On a print head's short slide, this part ties the moving plate to a closed toothed belt, 6 mm wide with 2 mm pitch, that pulls with up to 59 N. The moving plate is 6.35 mm thick and faces a fixed plate 13 mm away; the belt's middle runs 7.25 mm from the moving plate, teeth downward, and the returning strand runs 12.7 mm lower. Two M3 screws come through the moving plate, 14 mm apart and 9.5 mm above the belt's tooth roots. The belt can't be cut or threaded through, and must stay put without glue. 200 a year.

A closed belt can only enter sideways, so the clamp has a slot that opens on the side away from the moving plate. The slot is 8 mm deep for the 6 mm belt, and 3.4 mm high, which leaves room for a loose pressure pad 1.9 mm thick above it.

The teeth should carry the pull, not friction. The slot's floor has 1.4 mm grooves at the belt's 2 mm pitch along its 22 mm length, so each tooth sees only about 5 N. An M4 set screw from above presses the pad and keeps the teeth down.

I mill it from square 6061 bar. The grooves are drilled as round holes before the slot is cut, and the slot then opens them, so no tiny form cutter is needed. The two outermost holes are centred on the end faces, where a drill would run off the edge, so I start from 25 mm bar and mill the ends down to 22 mm after drilling. The body is 11.5 mm thick, which clears the fixed plate by 1.5 mm, and reaches 7 mm below the belt, short of the returning strand. The M3 threads go right through.

The part in build123d (millimetres):

```python
"""Gap belt clamp. The belt's teeth lie in the grooves of the slot, and a set screw holds them there through a pad"""

from build123d import *

GUIDE_HEIGHT = 13
GAP_PITCH = 2
GAP_BELT_X = -5.75
GAP_CLAMP = (11.5, 22, 22)
GAP_CLAMP_SLOT = 3.4
GAP_CLAMP_HOLES = 14
GAP_CLAMP_UNDER = 7
GAP_CLAMP_UP = 9.5
GAP_CLAMP_BACK = 3.5
GAP_GROOVE, GAP_GROOVES = 1.4, [((k - 5.5) * GAP_PITCH, -0.2) for k in range(12)]
X, Y, Z = Vector(1, 0, 0), Vector(0, 1, 0), Vector(0, 0, 1)
CUT = Mode.SUBTRACT


def grid(across, up, centre=(0, 0)):
    """The corners of a hole pattern; two points if one of its sizes is 0."""
    return sorted({(centre[0] + i * across / 2, centre[1] + j * up / 2) for i in (-1, 1) for j in (-1, 1)})


def circles(points, diameter):
    with BuildSketch(mode=Mode.PRIVATE) as sketch:
        with Locations(*points):
            Circle(diameter / 2)
    return sketch.sketch


def prism(axis, sketch, start, end, mode=Mode.ADD):
    """Extrudes a sketch along an axis, from start to end. The sketch is in (y, z) for "x", (x, z) for "y", (x, y) for "z"."""
    plane, way = {"x": (Plane.YZ, X), "y": (Plane.XZ, Y), "z": (Plane.XY, Z)}[axis]
    extrude(Pos(way * start) * plane.location * sketch, end - start, dir=way, mode=mode)


def block(xs, ys, zs, mode=Mode.ADD):
    with Locations([tuple(sum(span) / 2 for span in (xs, ys, zs))]):
        Box(*(abs(b - a) for a, b in (xs, ys, zs)), mode=mode)


def holes(axis, points, diameter, start, end):
    prism(axis, circles(points, diameter), start, end, CUT)


thick, length, height = GAP_CLAMP
with BuildPart() as clamp:
    block((0, thick), (-length / 2, length / 2), (-GAP_CLAMP_UNDER, height - GAP_CLAMP_UNDER))
    block((GAP_CLAMP_BACK, thick), (-length / 2, length / 2), (0, GAP_CLAMP_SLOT), CUT)
    holes("x", GAP_GROOVES, GAP_GROOVE, GAP_CLAMP_BACK, thick)
    holes("z", [(GUIDE_HEIGHT + GAP_BELT_X, 0)], 4, GAP_CLAMP_SLOT, height)
    holes("x", grid(GAP_CLAMP_HOLES, 0, (0, GAP_CLAMP_UP)), 3, 0, thick)

result = clamp.part
```
